We need a bracket that holds up a parked record cleaning arm. It grows out of the side of a 16 mm aluminium post and ends under the arm's beam.

Origin: the post's axis, at the height of a radial hole in its wall. The hole is 2.05 mm across and opens into a 6 mm bore where a stem slides, so nothing may enter that bore. The bracket is bonded into the hole.

At the far end a rubber tip with a 1.7 mm bore, 8.5 mm deep, is pushed on. Its axis must be level and square to the hole's direction, 49 mm out and 14.9 mm up. The rubber covers the bracket from 4 to 12.5 mm sideways.

The parked arm weighs only 7 g here. A careless hand may press down with 10 N, and afterwards the rest must return to its height. In plain view, indoors. 10,000 a year.

The knock decides the material. With 41 mm from the post's face to the tip, 10 N gives 410 N mm, and a 2 mm wire sees 410 / 0.785 = 520 MPa. Annealed stainless would stay bent. Spring-hard 301 comes back, and needs no coating indoors.

Wire of 2 mm fits the hole with 0.05 mm for retaining compound. It starts 3.2 mm from the axis, just short of the bore, which leaves 4.8 mm in the wall.

From there it runs straight out to a knee at 14 mm, climbs at 23° to gain the 14.9 mm, and turns square into a level leg that ends 12.5 mm sideways. Both bends have a 4 mm centreline radius, so a wire former needs one tool. The second bend ends 4 mm along the leg, which leaves exactly 8.5 mm straight for the rubber. The ends are chamfered by 0.2 mm, to enter the hole and the tip easily.

The part in CadQuery (millimetres):

```python
"""Rest wire."""

from math import radians, tan
import cadquery as cq

POST_D = 16
WIRE_D, WIRE_BEND_R = 2, 4  # spring-hard, so that a knock leaves the rest at its height
WIRE_CHAMFER = 0.2
WIRE_SEAT = 4.8
WIRE_KNEE = 14
WIRE_REACH = 49
WIRE_CLIMB, WIRE_LEG = 23, 12.5
WIRE_ROOT = POST_D / 2 - WIRE_SEAT
WIRE_RISE = (WIRE_REACH - WIRE_KNEE) * tan(radians(WIRE_CLIMB))

path = cq.Wire.makePolygon(
    [
        cq.Vector(WIRE_ROOT, 0, 0),
        cq.Vector(WIRE_KNEE, 0, 0),
        cq.Vector(WIRE_REACH, 0, WIRE_RISE),
        cq.Vector(WIRE_REACH, WIRE_LEG, WIRE_RISE),
    ]
).fillet(WIRE_BEND_R)

wire = (
    cq.Workplane("YZ", origin=(WIRE_ROOT, 0, 0))
    .circle(WIRE_D / 2)
    .sweep(path)
    .faces("%PLANE")
    .edges()
    .chamfer(WIRE_CHAMFER)
)

result = wire
```
